When a robot vacuum stops, or its dust bin is carried to the waste, dirt must not fall back out of the inlet. You are designing the flap that shuts it.

The inlet is an upright duct inside the bin. Its top is level: take that as zero height, with the middle of the duct as centre. The opening there is 65.7 x 6.2 mm, long side across, and the duct's outside is 68.9 x 9.4 mm. Level with the top, 7 mm ahead of the centre, are four round sockets, 2.05 mm at the mouth and 14 mm deep, at 8 and 24 mm to either side. The bin's cover is 18 mm above, and the bin's front wall is 9 mm ahead of the centre.

Up to 3 L/s flow upward, and the fan can pull 1,200 Pa at most. The flap should cost little of that, and must close by itself. The air carries grit and hair. 100,000 a year, fitted by hand without tools or glue.

A loose hinge would clog with hair, so the flap bends instead. It is one piece of TPE, injection moulded, with its pegs moulded on.

The sheet is 68 mm wide, about 10 mm deep and 0.6 mm thick. It overlaps the opening by at least 1.1 mm on every side, so it lies on the duct's rim and can't be pushed down into it.

Four straps, each 4 mm wide, join it to the pegs at the front. Together they are 16 mm wide. A hinge along the whole edge would be 68 mm and resist the air about four times as much. When the flow stops, the straps spring straight and shut the flap. Their front ends stop 8.5 mm ahead of the centre. At 9 mm they would touch the bin's wall, with no room for scatter in the mouldings; now there is 0.5 mm.

The pegs are 2.3 mm across and 3 mm long. Pressed into 2.05 mm sockets they hold by their own squeeze, without glue. Square ends would be 0.25 mm wider than the sockets, and a soft peg would spread on the rim instead of going in. So the last 1 mm of each tapers to 1.7 mm, which enters the socket with 0.35 mm to spare, and the 2 mm above it grip.

The pressure lost in lifting the flap depends on the grade's stiffness. I would start with a soft one and measure it.

The model, in build123d:

```python
"""Inlet flap. Suction lifts it on four straps, which shut it when the fan stops.

The duct's top is at z = 0 and its centre at x = 0, y = -35; the front is toward -y.
"""

from build123d import *

THIN = 1.6  # wall of small mouldings
DRAFT = 1
FINE_DRAFT = 0.6  # ribs, bosses and bores
PIN_D = 2
MOUTH_Y = -35
PORT = (66, 6.5)
FLAP_T = 0.6
FLAP_STRAP_W = 4
FLAP_PEG_X = 24
FLAP_PEG_Y = -42


def both_sides(*places):
    return [(side * x, *rest) for x, *rest in places for side in (1, -1)]


FLAP_PEGS = both_sides((FLAP_PEG_X, FLAP_PEG_Y), (FLAP_PEG_X / 3, FLAP_PEG_Y))


def outline(corners, radius=0):
    """A flat face through corners (x, y) or (x, y, radius)."""
    with BuildSketch() as sketch:
        Polygon(*[corner[:2] for corner in corners], align=None)
        for x, y, *own in corners:
            if round_by := own[0] if own else radius:
                fillet(sketch.vertices().sort_by_distance((x, y, 0))[0], round_by)
    return sketch.face()


def rectangle(x0, x1, y0, y1, radius=0):
    return outline([(x0, y0), (x1, y0), (x1, y1), (x0, y1)], radius)


def centred(width, length, radius=0, at=(0, 0)):
    return rectangle(at[0] - width / 2, at[0] + width / 2, at[1] - length / 2, at[1] + length / 2, radius)


def disc(radius, at=(0, 0)):
    return Face(Wire.make_circle(radius, Plane((*at, 0))))


def prism(face, z0, z1, draft=DRAFT):
    """The face, laid at z0 and drawn to z1; it narrows on its way by the draft."""
    solid = Solid.extrude(Pos(0, 0, z0) * face, (0, 0, z1 - z0))
    sides = [side for side in solid.faces() if abs(side.normal_at().Z) < 0.01]
    return solid.draft(sides, Plane((0, 0, z0), z_dir=(0, 0, z1 - z0)), draft) if draft else solid


def bosses(places, d, z0, z1, draft=FINE_DRAFT, mode=Mode.ADD):
    """Round bosses on the piece in work, d across at z0."""
    add([prism(disc(d / 2, place[:2]), z0, z1, draft) for place in places], mode=mode)


with BuildPart() as flap:
    add(prism(rectangle(-PORT[0] / 2 - 1, PORT[0] / 2 + 1, FLAP_PEG_Y + 2, MOUTH_Y + PORT[1] / 2 + THIN, 1.5), 0, FLAP_T, 0))
    add([prism(centred(FLAP_STRAP_W, 5.5, 1, (x, y + 1.25)), 0, FLAP_T, 0) for x, y in FLAP_PEGS])  # they end 0.5 short of the bin's wall
    bosses(FLAP_PEGS, PIN_D + 0.3, 0, -2, 0)
    bosses(FLAP_PEGS, PIN_D + 0.3, -2, -3, 16.7)  # tips taper to 1.7, to enter the sockets

result = flap.part
```
